Design a 15-inch propeller that turns anticlockwise, seen from above. At 8,400 rpm it should lift 74 N with 2 N m. Zero is the hub's underside.

It sits on a metal flange, 25.5 mm across and 5 mm high, with a 9 mm pilot up to 12 mm. On the pilot is a screw head, 5.5 mm across and 3 mm high, which must stay reachable. Four M3 screws on a 19 mm circle clamp the hub through brass sleeves. The sleeves stand on the flange, 4.6 mm across and 6.5 mm long, with a 6.2 mm rim 0.6 mm thick on top. The screw heads are 5.5 mm.

The next rotor's axis is 475 mm away and has the same size of propeller. The arm lies 66 mm below. Blades must not resonate with the rotation, which reaches 140 Hz. Users replace propellers often, outdoors. 2,000 a year.

Twisted blades in repeat numbers call for moulding, and the load for glass-filled nylon: PA6-GF30. The gate is in the middle of the closed hub, so all three blades fill alike. A 6 mm hole is then drilled there and gives access to the flange's screw.

The chord is about 30 mm at mid-blade. Pitch is near 250 mm, so the blade stands at 28 degrees at 72 mm radius and 15 degrees at 150 mm.

Resonance sets the root. It is 8.4 mm deep at 22 mm radius and flares into the hub; I estimate the first mode at 165 Hz at full speed, where the spin stiffens the blade, but only 70 to 90 Hz at rest, to be tested with damp nylon. As it rises with the speed, it stays above the rotation all the way up. An arch from below thins the root so that it moulds without voids. Under the blades only the lower mould half can form the hub's wall. If the wall narrowed upward there, as it does between the blades, each arch would have an undercut of 0.13 mm. So under each blade it leans 0.6 degrees the other way, on a foot that stands 0.1 mm proud, so that the step between the mould halves doesn't run out to nothing.

The hub is 30 mm across and 18 mm high, with pockets for flange and pilot. Between the screws it is cored from below. The sleeves take the clamping force, so the nylon can't creep under it.

CAD program (build123d, mm):

```python
"""Propeller CCW."""

import math
from build123d import *

PROP_R = 190.5
BLADES = 3
HUB_D = 30
HUB_H = 18
HUB_HOLE_D, HUB_HOLE_R, HUB_BORE, HUB_DRAFT = 6.5, 9.5, 6, 0.6
HUB_SCREWS, HUB_CORE_D = 4, 4.5  # M3 on a 19 mm circle
FLANGE_D = 25.5
FLANGE_T = 5
PILOT_D = 9
PILOT_TOP = 12
FLANGE_PLAY = 0.15
LIMITER_D = 4.6
LIMITER_L = 6.5
HUB_WEB_TOP = FLANGE_T + LIMITER_L
EDGE_T, EDGE_LAND = 0.8, 0.6  # the level land under the trailing edge keeps it square
BLADE = [  # radius; trailing and leading edge in plan; their heights; thickness. The thick root flares into the hub, and keeps the blade's first mode above the speed of rotation
    (9, -9, 11.4, 4.5, 8, 10.6), (22, -8.5, 8.4, 3.5, 10.5, 8.4), (36, -10, 9, 2.2, 13.4, 5.8), (52, -13, 10, 1.4, 15.6, 4.2),
    (72, -16, 10.5, 2, 16.2, 3.2), (96, -17, 10.5, 3.7, 15.8, 2.8), (124, -15, 9.5, 6.5, 15, 2.4), (150, -11.5, 8.5, 9, 14.5, 2),
    (170, -8.5, 7.5, 10.4, 14.2, 1.7), (183, -6, 6, 11.3, 13.8, 1.5), (PROP_R, -4.5, 0.5, 11.8, 12.8, 1.2)]
AIRFOIL = [(0.25, 0.55), (0.5, 0.9), (0.7, 1), (0.88, 0.72)]  # share of the chord from the trailing edge, share of the thickness
ROOT_R, ROOT_FOIL = 30, [(0.2, 0.58), (0.42, 0.95), (0.62, 1), (0.84, 0.64)]  # inside this radius the section is nearly oval
ROOT_HOLLOW = [(13, 1.8, 5, 12.4), (22, 1.8, 4.6, 12), (36, 4, 4.8, 12.4), (56, 6, 4.6, 12)]  # radius, middle, half width and top of the arch under the root
HUB_FOOT = [(-8.8, 0), (11, 0), (11, 8.2), (1.8, 14), (-8.8, 4.2)]  # the hub's wall under a blade, seen along the blade; its top ends inside the blade, over the arch
FOOT_STEP = 0.1  # how far it stands proud of the hub
UP = (Align.CENTER, Align.CENTER, Align.MIN)


def polar(radius, angle, side=0):
    """The point at a radius along a direction, and to its left."""
    c, s = math.cos(math.radians(angle)), math.sin(math.radians(angle))
    return radius * c - side * s, radius * s + side * c


HUB_SCREW_PLACES = [polar(HUB_HOLE_R, 360 * k / HUB_SCREWS) for k in range(HUB_SCREWS)]


def blade_section(row, hand):
    """A flat-bottomed airfoil with blunt edges; hand 1 turns anticlockwise from above."""
    x, y0, y1, z0, z1, thick = row
    slope = (z1 - z0) / (y1 - y0)
    rise = thick * math.hypot(1, slope) - EDGE_T - slope * EDGE_LAND / 2
    at = lambda u, up: (hand * (y0 + u * (y1 - y0)), z0 + u * (z1 - z0) + up)
    with BuildSketch(Plane.YZ.offset(x)) as section:
        with BuildLine():
            Spline(at(0, EDGE_T / 2), *[at(u, EDGE_T / 2 + t * rise) for u, t in (ROOT_FOIL if x < ROOT_R else AIRFOIL)], at(1, EDGE_T / 2))
            Polyline(at(1, EDGE_T / 2), at(1, -EDGE_T / 2), (hand * (y0 + EDGE_LAND), z0 - EDGE_T / 2), at(0, -EDGE_T / 2), at(0, EDGE_T / 2))
        make_face()
    return section.sketch


def root_hollow(hand):  # cores the blade's root from below, to a wall that moulds without voids
    with BuildPart() as hollow:
        for x, y, half_width, top in ROOT_HOLLOW:
            with BuildSketch(Plane.YZ.offset(x)):
                with Locations((hand * y, 0)):
                    Ellipse(top, half_width, rotation=-90)
        loft()
    return hollow.part


def hub_foot(hand):  # widens upward, so that the lower mould half comes free under the blade
    slope = math.tan(math.radians(HUB_DRAFT))
    with BuildPart() as foot:
        with BuildSketch(Plane.YZ.offset(12)):
            Polygon(*[(hand * y, z) for y, z in HUB_FOOT], align=None)
        extrude(amount=4, both=True)
        Cone(HUB_D / 2 + FOOT_STEP, HUB_D / 2 + FOOT_STEP + HUB_H * slope, HUB_H, align=UP, mode=Mode.INTERSECT)
    return foot.part


def propeller_moulding(hand):
    """With its centre still closed, where the gate feeds the three blades alike."""
    slope, hollow = math.tan(math.radians(HUB_DRAFT)), root_hollow(hand)
    with BuildPart() as blade:
        loft([blade_section(row, hand) for row in BLADE])
        add(hollow, mode=Mode.SUBTRACT)
        add(hub_foot(hand))
    with BuildPart() as prop:
        Cone(HUB_D / 2, HUB_D / 2 - HUB_H * slope, HUB_H, align=UP)
        with PolarLocations(0, BLADES):
            add(blade.part)
        for d, depth in ((FLANGE_D + 2 * FLANGE_PLAY, FLANGE_T), (PILOT_D + FLANGE_PLAY, PILOT_TOP + 0.5)):  # seats for the flange and its pilot
            Cone(d / 2 + depth * slope, d / 2, depth, align=UP, mode=Mode.SUBTRACT)
        with Locations(*[(x, y, HUB_WEB_TOP) for x, y in HUB_SCREW_PLACES]):
            Cone(HUB_HOLE_D / 2, HUB_HOLE_D / 2 + (HUB_H - HUB_WEB_TOP) * slope, HUB_H - HUB_WEB_TOP, align=UP, mode=Mode.SUBTRACT)
            Hole(LIMITER_D / 2, HUB_WEB_TOP)
        with PolarLocations(HUB_HOLE_R + 0.5, HUB_SCREWS, start_angle=180 / HUB_SCREWS):  # cored from below
            Cone(HUB_CORE_D / 2 + HUB_H * slope, HUB_CORE_D / 2, HUB_H - 3, align=UP, mode=Mode.SUBTRACT)
    return prop.part


hand = 1

moulding = propeller_moulding(hand)
with BuildPart() as prop:
    add(moulding)
    Hole(HUB_BORE / 2)

result = prop.part
```
